A small rotor needs its shaft: it takes the drive from a plastic gear below to a plastic hub above. Heights are in mm from the top of the arm, up positive.

Two plain bushes with a 1.53 bore guide it, from -10.45 to -8.45 and from -1.9 to 0.1. The gear sits between them, from -8.15 to -1.9. Its bore is 1.48, with a recess at the bottom 2.35 wide and 0.4 deep. It is pressed on from above, before the shaft enters the upper bush. The hub goes on last, over the upper bush, with its underside at 0.22, which leaves 0.12 of end play; its bore is 1.33 and closes at 3.2.

The rotor pulls upward with up to 0.5 N, and the gear's top face passes that to the upper bush. Torque reaches 4.7 mN m, speed about 8,500 rpm on a full battery. It runs in open air. Four per aircraft make 800,000 a year.

At 800,000 a year I don't want to turn this from bar. Stainless wire of 1.5 mm, cut and headed, gives the shape with almost no waste and doesn't rust in open bushes.

The upset is a collar, 2.2 mm across and 0.4 mm thick, that fills the gear's recess. It stops the gear at the right height during pressing, and in flight it carries the rotor's pull into the gear from below, so the press fit doesn't have to.

Above the upper bush the shaft steps down to 1.35 mm. The hub's seat can then be knurled and still pass through gear and bush. The knurls are drawn plain. The thinner end is strong enough: 16 × 4.7 / (π × 1.35³) is about 10 MPa in shear.

The shaft ends at 3.0 mm, 0.2 mm short of the hub's floor, so that scatter in the parts can't stop the hub too high. It doesn't set the end play: pressed down until the shaft meets its floor, the hub would go 0.08 mm too far and clamp the bush. So the hub must be pressed on against a 0.12 mm feeler laid on the upper bush. Both ends are bevelled, the upper to start the presses and the lower to find its bush.

The part in CadQuery (millimetres):

```python
"""Rotor shaft."""

import cadquery as cq

ARM_H = 10.5
BUSH_FLANGE_T = 0.5
BUSH_Z = (-8.95, -1.4)
CROWN_Z = (-8.15, BUSH_Z[1] - BUSH_FLANGE_T)
SHAFT_D = 1.5
SHAFT_Z = (-ARM_H, 3)
COLLAR = (2.2, 0.4)
COLLAR_IN = 0.4
SEAT_D = 1.35
SEAT_Z = (0.15, 0.3)


def shaft_profile():
    """Radius and height, from the foot past the collar to the hub's seat."""
    (foot, end), r, seat, point, top = SHAFT_Z, SHAFT_D / 2, SEAT_D / 2, 0.2, CROWN_Z[0] + COLLAR_IN
    return [(0, foot), (r - point, foot), (r, foot + point), (r, top - COLLAR[1]), (COLLAR[0] / 2, top - COLLAR[1]), (COLLAR[0] / 2, top), (r, top),
            (r, SEAT_Z[0]), (seat, SEAT_Z[1]), (seat, end - point), (seat - point, end), (0, end)]


result = cq.Workplane("XZ").polyline(shaft_profile()).close().revolve(360, (0, 0, 0), (0, 1, 0))
```
